- Job: cover one face of a gripper's tongue round its two bearings, to keep dirt out. It carries no load.
- Datum: on the tongue's face, midway between the jaw axes; y rearwards.
- Tongue: 24 mm wide, with a shoulder across it at y 5.7. Its front follows 6.5 mm radii about the jaw axes at x ±5.5, then narrows to a 5 mm tip at y -9.6, with its corners rounded to 3 mm.
- Bearing flanges: 9.7 mm across and 0.62 mm high at x ±5.5. They must stay free.
- Jaws: sweep over the face at a height of 0.675 mm in the middle of their end play, and at 0.62 mm when they rest on a bearing flange.
- Two 1.5 mm holes at x ±3.6, y -6.1 go through the 5.4 mm tongue. An identical cover on the far face uses the same holes.
- Damp workshop air, some grease. 8,000 a year; the mould must have no slides.

A thin cover with no load and a curved outline suits a moulding, and PA6 stands grease. The jaws set the thickness: 0.6 mm would stay 0.075 mm under them in the middle of their end play, but only 0.02 mm when they rest on the bearing flanges. A moulded wall can come out 0.05 mm too thick, and the jaws would then rub on the cover by 0.03 mm. So the wall is 0.5 mm, which leaves 0.12 mm under resting jaws, and 0.07 mm if it comes out too thick.

Its plan copies the tongue's. Polyamide swells in damp air, so I leave 0.15 mm round each bearing flange, with holes of 10.0 mm, and 0.3 mm before the shoulder. The shoulder needs more because the rear edge lies 11.5 mm from the pegs, and PA6 that grows by 1.5% in damp air moves it 0.17 mm, which leaves 0.13 mm. With a gap of 0.1 mm the cover would press on the shoulder by over 0.07 mm and could bow up into the jaws. The bridge between the two holes is 1.0 mm wide, and the strip behind each hole narrows to 0.4 mm. It is narrower than the wall is thick for only 2 mm, which PA6 still fills.

Two pegs hold it, moulded on in the direction in which the mould opens. Each has a 1.4 mm core and three ribs that stand to 1.8 mm, and the 1.5 mm hole crushes the ribs. That grips without a close tolerance on the moulding. The pegs are 2.5 mm long, so those of the two covers leave 0.4 mm between them in the shared hole.

The model, in FreeCAD:

```python
"""Bearing plate. The cover round the bushes; it carries no load."""

import FreeCAD as App
import Part
from FreeCAD import Vector
from math import acos, atan2, cos, degrees, hypot, radians, sin

NOSE_TIP = -9.6
SHOULDER = 5.7
WIDTH = 24
PIVOT_X = 5.5
LEAD = 0.3  # lead-in chamfers
NOSE_FLAT = 5
NOSE_BLEND = 3
NOSE_R = WIDTH / 2 - PIVOT_X
BUSH_FLANGE_D = 9.7
PEG_HOLE = 1.5
WALL = 0.5  # stays under the jaws when they rest on a bearing flange
PLATE_ROOM, PLATE_SETBACK = 0.15, 0.3  # round the bushes and before the shoulder, for the polyamide to swell
PLATE_PEG_X, PLATE_PEG_Y = 3.6, -6.1
PEG_L = 2.5
RIB_W, RIB_PRESS, RIB_ROOM = 0.3, 0.3, 0.1  # crush ribs stand over their hole's size, and the stem under it
PIVOTS = [(-PIVOT_X, 0), (PIVOT_X, 0)]
PLATE_PEGS = [(-PLATE_PEG_X, PLATE_PEG_Y), (PLATE_PEG_X, PLATE_PEG_Y)]


def polar(r, angle):
    return r * cos(radians(angle)), r * sin(radians(angle))


def nose_tangent():
    """Where the tongue's right flank leaves the arc about the jaw axis."""
    dx, dy = NOSE_FLAT / 2 - PIVOT_X, NOSE_TIP
    x, y = polar(NOSE_R, degrees(atan2(dy, dx) + acos(NOSE_R / hypot(dx, dy))))
    return PIVOT_X + x, y


def nose_plate(back, thickness):
    """Plate with the plan of the tongue, from the tip to y = back."""
    x, y = nose_tangent()
    mx, my = polar(NOSE_R, degrees(atan2(y, x - PIVOT_X)) / 2)
    mx += PIVOT_X
    side = WIDTH / 2
    nose = Part.makePolygon([
        Vector(-x, y, 0),
        Vector(-NOSE_FLAT / 2, NOSE_TIP, 0),
        Vector(NOSE_FLAT / 2, NOSE_TIP, 0),
        Vector(x, y, 0),
    ])
    right = Part.Arc(Vector(x, y, 0), Vector(mx, my, 0), Vector(side, 0, 0)).toShape()
    rear = Part.makePolygon([
        Vector(side, 0, 0),
        Vector(side, back, 0),
        Vector(-side, back, 0),
        Vector(-side, 0, 0),
    ])
    left = Part.Arc(Vector(-side, 0, 0), Vector(-mx, my, 0), Vector(-x, y, 0)).toShape()
    outline = Part.Wire(nose.Edges + [right] + rear.Edges + [left])
    body = Part.Face(outline).extrude(Vector(0, 0, thickness))
    tip = [
        e for e in body.Edges
        if abs(e.CenterOfMass.y - NOSE_TIP) < 0.01 and abs(e.CenterOfMass.z - thickness / 2) < 0.01
    ]
    return body.makeFillet(NOSE_BLEND, tip)


def ribbed_stem(hole, length, ribs):
    """A stem along -z whose ribs are crushed in the hole."""
    tips, core = hole + RIB_PRESS, hole - RIB_ROOM
    end, axis = Vector(0, 0, -length), Vector(0, 0, 1)
    rib = Part.makeBox(tips, RIB_W, length, Vector(0, -RIB_W / 2, -length))
    stem = Part.makeCylinder(core / 2, length, end).multiFuse(
        [rib.rotated(Vector(0, 0, 0), axis, i * 360 / ribs) for i in range(ribs)]
    ).removeSplitter()
    envelope = Part.makeCone((core - LEAD) / 2, tips / 2, 2 * LEAD, end).fuse(
        Part.makeCylinder(tips / 2, length - 2 * LEAD, Vector(0, 0, 2 * LEAD - length))
    )
    # The envelope's seam lies between two ribs
    return stem.common(envelope.rotated(Vector(0, 0, 0), axis, 180 / ribs))


plate, peg = nose_plate(SHOULDER - PLATE_SETBACK, WALL), ribbed_stem(PEG_HOLE, PEG_L, 3)
# Room for the bushes' flanges
for x, y in PIVOTS:
    plate = plate.cut(Part.makeCylinder(BUSH_FLANGE_D / 2 + PLATE_ROOM, WALL, Vector(x, y, 0)))
# Pegs that are pressed into the tongue
plate = plate.multiFuse([peg.translated(Vector(x, y, 0)) for x, y in PLATE_PEGS])

result = plate.removeSplitter()
Part.show(result)
```
